Inside an SMA plug, this piece centres the signal pin in the outer conductor. From the mating face, the brass has a 2.9 mm bore 3.5 mm deep, widened to 3.2 mm over its last 0.8 mm, with a 1.4 mm hole beyond. The piece goes in from the front and must end 0.1 mm behind the mating face. The pin then comes from behind: a 0.92 mm front, a 1.04 mm barb, a 0.96 mm shank, and a 1.3 mm collar whose front stands 1.7 mm from the mating face. The jack's socket pulls on the pin with up to 4 N at each unscrewing. The line should be near 50 ohm at 915 MHz. Quantity: 5,000 a year.

PTFE suits the line: with a relative permittivity near 2.05, 60 / 1.43 x ln(2.9 / 0.95) gives 47 ohm. It also yields enough to be snapped in. It is turned from rod in one set-up, since every feature is a plain step.

The length is 3.4 mm, which fills the seat and leaves the 0.1 mm set-back. The body is 2.98 mm across, a 0.08 mm press in the bore. A 3.1 mm bead over the last 0.7 mm springs into the groove, and a 0.3 mm chamfer leads it through the bore.

A 0.95 mm hole centres the pin's shank. From behind, a 1.4 mm counterbore 1.8 mm deep lets the collar in and leaves 1.6 mm of solid PTFE in front of it. The collar bears on 0.62 mm², so 4 N presses with 6.5 MPa.

CAD program (CadQuery, mm):

```python
"""Insulator. Z = 0 is its front face, 0.1 mm behind the plug's mating face; +Z points to the rear."""

import cadquery as cq

STEM_BORE = 1.4
LEAD_IN = 0.3
DIELECTRIC_D, CONTACT_D = 2.9, 0.95  # the SMA plug's thick-walled face, as for 0.141 inch semi-rigid line, in PTFE
INSULATOR_L = 3.4
INSULATOR_PRESS = 0.08
BEAD_D = 3.1
BEAD_L = 0.7
COLLAR_Z = 1.6

insulator = (
    cq.Workplane("XY")
    .circle((DIELECTRIC_D + INSULATOR_PRESS) / 2)
    .extrude(INSULATOR_L)
    .faces(">Z")
    .workplane()
    .circle(BEAD_D / 2)
    .extrude(-BEAD_L)
    .faces(">Z")
    .edges()
    .chamfer(LEAD_IN)
    .faces(">Z")
    .workplane()
    .cboreHole(CONTACT_D, STEM_BORE, INSULATOR_L - COLLAR_Z)
)

result = insulator
```
